This plate parts the two stages of a rotary vane vacuum pump under oil, against up to 1 bar, and holds the shaft's bush, 32.05 mm in diameter and 23.8 mm long, which draws oil from the tank. Seen from the second stage, with the shaft's axis as datum, both 140 mm bores centre 10 mm below it; about that centre the first stage's 20 mm outlet port lies at 55° and the second's inlet port at 125°, both on a 76 mm radius, the rotors seal at 90°, and first-stage cells, turning counterclockwise, need a way out from 8° on, even full of oil. The first rotor's 45 mm end recess must be degassed into the second stage, M10 bolts pass at (±65, 58) and (0, −93) mm, M6 screws at (±71, 41) and 6 mm dowels at (±74, 24); 600 a year are needed.

Gas has to cross from one stage to the other without opening either sealing line. A groove in the first-stage face, 12 mm wide and 14 deep, therefore runs outside the bores on an 81 mm radius, from 55° to 125°. That leaves a land of 81 - 6 - 70 = 5 mm. An 11 mm hole at its end leads into the second stage.

A second groove, 8 mm wide and 10 deep, follows the bore's edge from 5° to 55°, so a cell has a way out as soon as it begins to shrink, even full of oil. A third runs inward to the rotor's recess and degasses it.

The plate is sand-cast iron, 24 mm thick, with both faces ground because the rotors' ends seal on them. The bush is pressed into a 32 mm bore. Its 8 mm oilway lies at mid-thickness, 8 to 16 mm below the grooved face, and comes in level with the shaft, on the inlet side. On the other side the 10 mm deep groove would break into it.

The model, in OpenSCAD:

```openscad
// Middle plate.

$fn = 96;
eps = 0.01;

CLEAR = [[4, 4.5], [5, 5.5], [6, 6.6], [8, 9], [10, 11]];
DRAFT = 1;
CAST_STOCK = 3;
BORE = 140;
OFFSET = 10;
MIDDLE_T = 24;
STATOR_R = 84;
STATOR_TOP = 85;
STATOR_CORNER = 8;
LUG_R = 12;
LUG_FILLET = 6;
TIE_BOLTS = [[-65, 58], [65, 58], [0, -93]];
DOWELS = [[-74, 24], [74, 24]];
DOWEL_D = 6;
STATOR_SCREWS = [[-71, 41], [71, 41]];
TRANSFER_R = 81;
TRANSFER_ANGLE = 35;
TRANSFER_W = 12;
TRANSFER_DEEP = 14;
TRANSFER_HOLE = 11;
// first stage: a groove in the middle plate
KIDNEY_R = BORE / 2 - 2;
KIDNEY_START = 5;
KIDNEY_W = 8;
KIDNEY_DEEP = 10;
ROTOR_ROOM_D = 45;
BUSH_D = 32;
BUSH_CHAMFER = 0.3;
BUSH_WAY = 8;

function polar(r, angle, centre = [0, 0]) = centre + r * [cos(angle), sin(angle)];

// What draft takes off a cast wall of that height.
function lean(height) = height * tan(DRAFT);

// A place on the way between the stages: side 1 leaves the first, -1 enters the second.
function transfer(r, side) = polar(r, 90 - side * TRANSFER_ANGLE, [0, -OFFSET]);

// Holes through a plate of thickness t.
module drill(places, d, t) {
    for (p = places)
        translate([p[0], p[1], -eps])
            cylinder(h = t + 2 * eps, d = d);
}

// A round cast wall that tapers along the shaft.
module drafted(r, t) {
    cylinder(h = t, r1 = r, r2 = r - lean(t));
}

// Round below about the stator's bore, square above; the sides lean inward.
module shield(t) {
    top = STATOR_TOP + CAST_STOCK;
    corner_y = top - STATOR_CORNER;
    corner_x = STATOR_R - lean(corner_y + OFFSET) - STATOR_CORNER / cos(DRAFT);
    hull() {
        translate([0, -OFFSET, 0])
            drafted(STATOR_R, t, $fn = 180);
        for (side = [-1, 1])
            translate([side * corner_x, corner_y, 0])
                drafted(STATOR_CORNER, t);
    }
}

// The lug for the lowest tie bolt, with fillets to the round below.
module lug(t) {
    centre = TIE_BOLTS[2];
    apart = -OFFSET - centre[1];
    to_round = STATOR_R + LUG_FILLET;
    to_lug = LUG_R + LUG_FILLET;
    down = (to_round^2 - to_lug^2 + apart^2) / (2 * apart);
    x = sqrt(to_round^2 - down^2);
    y = -OFFSET - down;

    translate(centre)
        drafted(LUG_R, t);
    difference() {
        linear_extrude(t)
            polygon([[0, -OFFSET], [-x, y], centre, [x, y]]);
        for (side = [-1, 1])
            translate([side * x, y, -eps])
                cylinder(h = t + 2 * eps,
                         r1 = LUG_FILLET - lean(eps),
                         r2 = LUG_FILLET + lean(t + eps));
    }
}

// A casting of the pumping unit with its deck milled; it tapers along the shaft.
module make_block(t) {
    difference() {
        union() {
            shield(t);
            lug(t);
        }
        translate([-STATOR_R, STATOR_TOP, -1])
            cube([2 * STATOR_R, 2 * CAST_STOCK, t + 2]);
    }
}

module make_side_plate(t, bore) {
    difference() {
        make_block(t);
        drill([[0, 0]], bore, t);
        drill(TIE_BOLTS, lookup(10, CLEAR), t);
    }
}

// A slot of width w along an arc about the stator's bore.
module slot_arc(r, start, angle, w) {
    translate([0, -OFFSET]) {
        polygon(concat(
            [for (i = [0 : angle]) polar(r + w / 2, start + i)],
            [for (i = [0 : angle]) polar(r - w / 2, start + angle - i)]
        ));
        for (a = [start, start + angle])
            rotate(a)
                translate([r, 0])
                    circle(d = w);
    }
}

// It runs over the sealing line, from the first stage's outlet to the second's inlet.
module transfer_groove() {
    slot_arc(TRANSFER_R, 90 - TRANSFER_ANGLE, 2 * TRANSFER_ANGLE, TRANSFER_W);
}

// It follows the bore's edge, from where the first stage's cell is largest to the outlet.
module kidney_groove() {
    slot_arc(KIDNEY_R, KIDNEY_START, 90 - TRANSFER_ANGLE - KIDNEY_START, KIDNEY_W);
}

// From the first rotor's recess to the transfer groove: the second stage draws
// the air from the bush's oil before the vanes get it.
module degassing_groove() {
    hull()
        for (r = [ROTOR_ROOM_D / 2 + OFFSET, TRANSFER_R])
            translate(transfer(r, 1))
                rotate(90 - TRANSFER_ANGLE)
                    circle(d = KIDNEY_W);
}

difference() {
    make_side_plate(MIDDLE_T, BUSH_D);

    translate([0, 0, MIDDLE_T - BUSH_CHAMFER])
        cylinder(h = BUSH_CHAMFER + eps,
                 r1 = BUSH_D / 2,
                 r2 = BUSH_D / 2 + BUSH_CHAMFER + eps);

    drill(DOWELS, DOWEL_D, MIDDLE_T);  // these dowels pass into both stators
    drill(STATOR_SCREWS, lookup(6, CLEAR), MIDDLE_T);

    translate([0, 0, -eps])
        linear_extrude(TRANSFER_DEEP + eps)
            transfer_groove();
    translate([0, 0, -eps])
        linear_extrude(KIDNEY_DEEP + eps) {
            kidney_groove();
            degassing_groove();
        }
    drill([transfer(TRANSFER_R, -1)], TRANSFER_HOLE, MIDDLE_T);

    // oil to the bush, on the side without grooves
    translate([-STATOR_R - eps, 0, MIDDLE_T / 2])
        rotate([0, 90, 0])
            cylinder(h = STATOR_R + eps, d = BUSH_WAY);
}
```
